Please design the beam between a quadcopter's hinge and its motor. All positions are from its inner end.

The hinge sleeve holds the first 27 mm in a round 20.1 mm split seat. Two split clamps, 6 mm wide and bored 20 mm, carry the motor at 161 and 201 mm. The motor's axis is at 181 mm, and it lifts with 20 N. When the arm is folded, a clip grips the same 20 mm diameter from below at 147 mm.

Three 2.3 mm motor wires come in through the sleeve and have to run protected, then emerge on top ahead of the motor's plate, which begins at 155 mm. They must not chafe. The beam may weigh 40 g at most and should be cheap. It is used outdoors. Quantity: 400 a year.

Every neighbour grips a 20 mm round, and the wires want to run inside, so a plain tube does the whole job. Drawn aluminium 6061, 20 x 1 mm, is a stock size that needs only sawing, one drilled hole and anodising.

Bending is greatest where the tube leaves the sleeve: 20 N × 154 mm / 270 mm³ = 11 MPa. At the motor it rises about 0.13 mm under full lift. At 210 mm long it weighs 34 g and runs 6 mm past the outer clamp.

The wires leave through a 10 mm hole in the top wall, 126 mm from the inner end. That takes a standard grommet with an 8 mm bore against chafing, and lies clear of both the folding clip and the motor's plate. The hole cuts the upper wall only. The moment there is down to 1.1 N m, about 7 MPa in the weakened section before any local rise at the hole's edge.

CAD program (build123d, mm):

```python
"""Arm tube."""

from build123d import *

TUBE_D = 20
TUBE_WALL = 1
TUBE_L = 210
WIRE_HOLE_S = 137
WIRE_HOLE_D = 10
TUBE_S = 11
FOOT = (Align.CENTER, Align.CENTER, Align.MIN)
CUT = Mode.SUBTRACT
Z = Vector(0, 0, 1)


def rod(d, start, along, length, mode=Mode.ADD):
    with Locations(Plane(origin=start, z_dir=along)):
        Cylinder(d / 2, length, align=FOOT, mode=mode)


def bore(d, start, along, depth, lead=0.0, point=0.0):
    """A hole, with a lead-in chamfer and the point of a drill of diameter point."""
    rod(d, start, along, depth, CUT)
    if lead:
        with Locations(Plane(origin=start, z_dir=along)):
            Cone(d / 2 + lead, d / 2, lead, align=FOOT, mode=CUT)
    if point:
        with Locations(Plane(origin=Vector(start) + Vector(along) * depth, z_dir=along)):
            Cone(point / 2, 0, 0.3 * point, align=FOOT, mode=CUT)


def tube(d, wall, length):
    with BuildPart() as piece:
        with BuildSketch():
            Circle(d / 2)
            Circle(d / 2 - wall, mode=CUT)
        extrude(amount=length)
    return piece.part


with BuildPart() as arm:
    add(tube(TUBE_D, TUBE_WALL, TUBE_L), rotation=(0, 90, 0))
    bore(WIRE_HOLE_D, (WIRE_HOLE_S - TUBE_S, 0, 0), Z, TUBE_D)

result = arm.part
```
